The sensor head of a delivery robot stands on a welded aluminium frame. This upright carries one front corner of it. Heights are from the ground.

- Below: a lengthwise rail of 20 mm square tube, top face at 370 mm. Above: a second such rail, underside at 770 mm. Both are welded to the post.
- Two angle clips that hold the side skin are screwed to its rear face, at 420 and 720 mm, on its centre line. Each has an M5 thread, and the screw must come from the front, with an 8.5 mm head.
- Load: the head weighs up to 6 kg. Assume one post alone holds it against 1 g fore and aft, at the post's top.
- The same piece should serve left and right.
- Rain can reach it. 80 a year.

The rails fix the length at 400 mm, square at both ends. I use the rails' own section, 20 × 20 × 2 mm tube in 6063-T6, so the faces line up for welding.

The load is 6 × 9.81 = 59 N at 400 mm, or 23.5 N m. The tube's section modulus is about 740 mm³, so it sees 32 MPa at the weld. Welding softens this alloy to a yield of about 65 MPa beside the seam, and the post still has twice what it needs. At the lower clip's holes about 450 mm³ remains, and 21 N m gives 46 MPa, but there the tube keeps its full strength.

The clip screws would need long shanks, and would squash the tube, if they clamped both walls. So each place has a 10 mm hole in the front wall and a 5.5 mm hole in the rear one. The head passes through the first and clamps only the second. The holes lie 150 mm each side of the middle, so the post has no top or bottom and fits either side. It is sawn, drilled, and coated with the frame.

The rails close both ends of the post. Without a drain, rain that enters the front holes stands 45 mm deep in its foot, up to the lower hole's edge. So I ask the lower rail's designer for a 6 mm hole in that rail's top face, on the post's centre line and drilled before the two are welded. The post's 16 mm bore stands open over it, and the water runs out through the rail's open ends.

The part in FreeCAD (millimetres):

```python
"""Front post, lying along x about its middle, which stands 570 mm above the ground. On the robot x points up, and +y, here named AFT, points to the front."""

import FreeCAD as App
import Part
from FreeCAD import Vector

AFT = Vector(0, 1, 0)
SIDES = (1, -1)
CLEAR = {3: 3.4, 4: 4.5, 5: 5.5, 6: 6.6, 8: 9, 10: 11, 12: 12.5}
POST = 20
TUBE_WALL = 2
TUBE_R = 2.5
DECK_Z = 350
BROW_RAIL_Z = 780
FRONT_CLIP_Z = (420, 720)
SUNK = {5: (10, CLEAR[5]), 8: (14, CLEAR[8])}  # a screw's head passes through one wall of a tube and clamps the other


def rounded_bar(length, size, radius):
    """A square bar along x about the origin, with its long edges rounded."""
    bar = Part.makeBox(length, size, size, Vector(-length / 2, -size / 2, -size / 2))
    return bar.makeFillet(radius, [e for e in bar.Edges if e.Length > length - 0.01])


FRONT_POST_Z = (DECK_Z + POST, BROW_RAIL_Z - POST / 2)


def span(ends):
    return ends[1] - ends[0]


def mid(ends):
    return sum(ends) / 2


size = POST
length = span(FRONT_POST_Z)
side = [(z - mid(FRONT_POST_Z), *SUNK[5]) for z in FRONT_CLIP_Z]

part = rounded_bar(length, size, TUBE_R)
part = part.cut(rounded_bar(length, size - 2 * TUBE_WALL, TUBE_R - TUBE_WALL))
for x, *diameters in side:
    for s, d in zip(SIDES, diameters):
        part = part.cut(Part.makeCylinder(d / 2, size, Vector(x, 0, 0), AFT * s))

result = part
Part.show(result)
```
